Two M10 screws clamp a grinder's tilting wheelhead to its cast-iron mount, one 97 mm above the tilt axis and one 97 mm below. Each needs a nut that travels with it inside the mount.

- The screw passes an arc slot 10.2 mm wide, in a wall 8 mm thick, and reaches 18 mm beyond the wall's front face.
- Behind the wall is a pocket 11 mm deep and 94 mm long. It starts 80 mm from the tilt axis. Other parts close it at 107 mm above and at 111 mm below.
- The head tilts 15° each way, which carries the screw 25 mm to each side.
- Clamped, the pair must resist 50 N at the wheel, 179 mm from the tilt axis.
- Once the machine is assembled, no tool reaches the pocket.
- 400 a year, two for each machine.

The nut has to bridge the slot, fit the pocket and follow the screw. I mill it from C45 as a block of 30 x 18 x 10 mm with an M10 thread through it, and blacken it.

At 10 mm thick it slides in the 11 mm pocket, and the screw fills its whole thread: 18 - 8 = 10 mm. At 18 mm high, less a 0.5 mm chamfer, it bears 3.4 mm on each side of the slot, and it stays 1 mm inside the upper end of the pocket. At full tilt its 30 mm length still clears the pocket's ends.

The load is small. 50 N x 0.179 m = 9 N m, which at a friction of 0.1 needs about 460 N from each screw. The head's own imbalance comes on top.

The length also keeps the nut from spinning. At 24 mm the corners would reach only 13.8 mm from the screw. The upper nut would still catch on the part above it, but the lower one has 14 mm and would be held only by friction on its face. Once slack it could turn with its screw, and as no tool reaches it, the lower screw might not tighten again.

So the nut is 30 mm long, and its corners reach 16.4 mm. The lower pocket is 111 - 80 = 31 mm high, so at any tilt one side of it is within 15.5 mm of the screw and stops the nut. At full tilt the corners come to 25.1 + 16.4 = 41.5 mm from the middle. The pocket's ends are round, so the wall that the nut bears on is flat only to 47 - 11 / 2 = 41.5 mm. The nut's edges on that face therefore have the 0.5 mm chamfer, which keeps them off the round.

The model, in FreeCAD:

```python
"""Head tilt nut."""

import FreeCAD as App
import Part
from FreeCAD import Vector

TILT_SCREW_D = 10
TILT_NUT = 10


def block(x, y, height, r):
    """A block from z = 0, x and y each way from the centre, its edges along z rounded."""
    box = Part.makeBox(2 * x, 2 * y, height, Vector(-x, -y, 0))
    upright = [e for e in box.Edges if abs(e.tangentAt(e.FirstParameter).z) > 0.99]
    return box.makeFillet(r, upright)


nut = block(15, 9, TILT_NUT, r=3)  # so long that its corners catch in the pocket before it can spin
rim = [e for e in nut.Edges if e.CenterOfMass.z > TILT_NUT - 0.01]
nut = nut.makeChamfer(0.5, rim)  # this face bears on the wall; its edges keep off the pocket's round ends
nut = nut.cut(Part.makeCylinder(TILT_SCREW_D / 2, TILT_NUT))

result = nut
Part.show(result)
```
